A walking robot must know when each foot touches the floor. This part carries the rubber foot, slides in a cup at the ankle and works a switch.

Measured from the ankle's centre, z up, with the foot loaded:
- Cup: lined bore of 20.5 mm, flat roof at z = 6.2. Travel 2 mm.
- Two 4 mm screw tips on the y axis at z = 0, fixed in the cup, reach to 8.3 mm from the centre. They may retain the part but must not carry the robot.
- Rubber ball of 30 mm, centred at z = -28.5, with a flat at z = -15 and a hole 11 × 16 mm.
- Switch 13.3 × 5.3 × 7 mm; its button stands 3.7 mm high, switches after 0.8 and ends after 2.1. Wires leave toward -x.
- Two springs, 4 × 12 mm, 0.23 N/mm.
- Contact reported at 5 N or less.
- Load 26 N upward, or 23 N sideways at the ball.

12 a year, for dry floors.

The upward load should meet the roof squarely, so the head is a 20 mm cylinder whose flat top bears on it. Slots 4.6 mm wide run on the screw tips: they stop the part after 2 mm, and leave 0.5 mm free when it is pressed home.

The switch sits so that a loaded foot pushes its button in by 1.45 mm, 0.65 mm past switching and 0.65 mm short of its end. The springs stand in 8 mm pockets beside it. At the switching point they give 2 × 0.23 × 3.35 = 1.5 N; with about 0.75 N for the switch and 0.2 N for the foot's own weight, that is half of the limit. A 3.4 mm hole lets the wires out.

An 11 mm stem is bonded into the ball. A side load of 23 N at the ball's lowest point, 28.5 mm below the stem's root, bends it to 5 MPa. It is printed upright for a round sliding face, so this stress crosses the layers; therefore it is solid PETG.

CAD program (FreeCAD, mm):

```python
"""Foot plunger. Slides in the cup until its head bears on the roof. The contact switch and the ends of its wires are potted in it"""

import FreeCAD as App
import Part
from FreeCAD import Vector

TIBIA_T = 5
ANKLE_IN = 17.3
CUP_D = 25
CUP_ROOF = 6.2
PLUNGER_D, PLUNGER_FOOT, FOOT_TRAVEL = 20, -15, 2
STEM_D, STEM_L = 11, 16
SWITCH_L = 13.3
SWITCH_H = 7
SWITCH_T = 5.3
SWITCH_FREE, SWITCH_CLICK, SWITCH_STROKE = 3.7, 0.8, 2.1  # its button's height at rest, and the travel to its switching point and to its end
SWITCH_IN = (SWITCH_CLICK + SWITCH_STROKE) / 2  # a loaded foot leaves 0.65 to either
SWITCH_PRESSED = SWITCH_FREE - SWITCH_IN
SPRING_D = 4
SPRING_FITTED = 8
SPRING_X = 6.6
FOOT_LEAD_Z = -7.5


def box_on(x, y, z, height):
    """Box centred on the z axis, standing on z"""
    return Part.makeBox(x, y, height, Vector(-x / 2, -y / 2, z))


seat = CUP_ROOF - SWITCH_PRESSED - SWITCH_H
plunger_r, stem_r, stem_end = PLUNGER_D / 2, STEM_D / 2, PLUNGER_FOOT - STEM_L
profile = Part.makePolygon([
    Vector(0, 0, stem_end),
    Vector(stem_r - 0.5, 0, stem_end),
    Vector(stem_r, 0, stem_end + 0.5),
    Vector(stem_r, 0, PLUNGER_FOOT),
    Vector(plunger_r - 2, 0, PLUNGER_FOOT),
    Vector(plunger_r, 0, PLUNGER_FOOT + 2),
    Vector(plunger_r, 0, CUP_ROOF - 0.5),
    Vector(plunger_r - 0.5, 0, CUP_ROOF),
    Vector(0, 0, CUP_ROOF),
    Vector(0, 0, stem_end),
])
part = Part.Face(profile).revolve(Vector(0, 0, 0), Vector(0, 0, 1), 360)

part = part.cut(box_on(SWITCH_T + 0.4, SWITCH_L + 0.4, seat, CUP_D))
part = part.cut(box_on(SWITCH_T + 0.4, SWITCH_L - 1.4, seat - 6.4, 6.4))
for way in (1, -1):
    part = part.cut(Part.makeCylinder(SPRING_D / 2 + 0.25, SPRING_FITTED, Vector(way * SPRING_X, 0, CUP_ROOF), Vector(0, 0, -1)))
part = part.cut(Part.makeCylinder(1.7, CUP_D, Vector(0, 0, FOOT_LEAD_Z), Vector(-1, 0, 0)))

slot_r = 4.6 / 2
slot_z = (FOOT_TRAVEL - 0.3) / 2 - 0.1
low = slot_z - (FOOT_TRAVEL - 0.1) / 2
high = slot_z + (FOOT_TRAVEL - 0.1) / 2
for way in (1, -1):  # the ankle screws' tips run in these slots
    y = way * (ANKLE_IN + TIBIA_T - 14.4)
    a, b = Vector(slot_r, y, low), Vector(slot_r, y, high)
    c, d = Vector(-slot_r, y, high), Vector(-slot_r, y, low)
    slot = Part.Wire([
        Part.LineSegment(a, b).toShape(),
        Part.Arc(b, Vector(0, y, high + slot_r), c).toShape(),
        Part.LineSegment(c, d).toShape(),
        Part.Arc(d, Vector(0, y, low - slot_r), a).toShape(),
    ])
    part = part.cut(Part.Face(slot).extrude(Vector(0, way * 4, 0)))

result = part.removeSplitter()
Part.show(result)
```
